Moulds of up to 110 x 200 mm, weighing 2.5 kg with their resin, are held on this plate while it tumbles through every direction. It spans between two upright end boards, 6.35 mm thick, whose inner faces are 254 mm apart. Each end board has two joints, 31.75 mm either side of the middle: a pair of openings for 10 mm tabs, 26.7 mm apart, and a 3.4 mm screw hole between them. Bar clamps grip over the long edges, with the inner edges of their bars 58 mm either side of the centreline. Moulds too tall for the clamps are lashed down with cord of up to 3 mm, at whatever places suit their shape. Resin will drip on it. A hundred are made each year.

Cord has to pass almost anywhere under a mould, so the plate is a field of 3.2 mm slots over a length of 200 mm. Four continuous rows alternate with five rows of seven short slots, 10.6 mm from row to row. The short rows leave bridges that tie the strips together. Cord for the widest moulds goes round the long edges.

The slots cost strength, so the middle is checked. Nine slots leave 85 mm of the 114.3 mm width, and 25 N at mid-span gives 25 x 254 / 4 / 575 mm³ = 2.8 MPa, which is low for MDF. The width just clears the clamp bars.

The blank is laser-cut from 6.35 mm board, with melamine faces that let drips be wiped off. The slots are cut in the same run, as the laser's kerf is only a few tenths of a millimetre wide. They stop 14 mm short of the T-slots that hold the M3 nuts between the end tabs.

The part in build123d (millimetres):

```python
"""Mould plate."""

from build123d import *

T = 6.35
TAB_W, TAB_PITCH = 10, 26.7
SLOT_DEPTH, NUT_SEAT = 12.7, 6.35
POCKET_W, POCKET_H = 5.8, 2.7
CLEAR = {3: 3.4, 4: 4.5, 6: 6.6, 8: 8.2}
INNER_SIZE = 355.6
RAIL = 44.45
SADDLE_W = 114.3
SADDLE_HALF = INNER_SIZE / 2 - RAIL
PLATE_JOINT = 31.75
SLOT_W, SLOT_L, SLOT_PITCH, SLOT_ROWS, DASH_L, DASHES = 3.2, 200, 10.6, 9, 24.5, 7
ABOVE = (Align.CENTER, Align.MIN)
BELOW = (Align.CENTER, Align.MAX)


def spot(x, y, turn=0):
    """A joint's place on a board; its own y points out of the edge."""
    return Location((x, y), turn)


def sides(distance, along, turns=(0, 90, 180, 270)):
    """Joints on the sides of a square."""
    return [spot(0, 0, turn) * spot(x, distance) for turn in turns for x in along]


def tabs(places, width=TAB_W):
    """Two tabs, and between them the T-slot that traps the nut."""
    apart = (TAB_PITCH - TAB_W + width) / 2
    with Locations(*places):
        with Locations((-apart, 0), (apart, 0)):
            Rectangle(width, T, align=ABOVE)
        Rectangle(CLEAR[3], SLOT_DEPTH, align=BELOW, mode=Mode.SUBTRACT)
        with Locations((0, -NUT_SEAT)):
            Rectangle(POCKET_W, POCKET_H, align=BELOW, mode=Mode.SUBTRACT)


with BuildPart() as plate:
    with BuildSketch():
        Rectangle(SADDLE_W, 2 * (SADDLE_HALF - T))
        tabs(sides(SADDLE_HALF - T, (-PLATE_JOINT, PLATE_JOINT), (0, 180)))
        with GridLocations(2 * SLOT_PITCH, 0, SLOT_ROWS // 2, 1):
            SlotOverall(SLOT_L, SLOT_W, rotation=90, mode=Mode.SUBTRACT)
        with GridLocations(2 * SLOT_PITCH, (SLOT_L - DASH_L) / (DASHES - 1), SLOT_ROWS // 2 + 1, DASHES):
            SlotOverall(DASH_L, SLOT_W, rotation=90, mode=Mode.SUBTRACT)
    extrude(amount=T)

result = plate.part
```
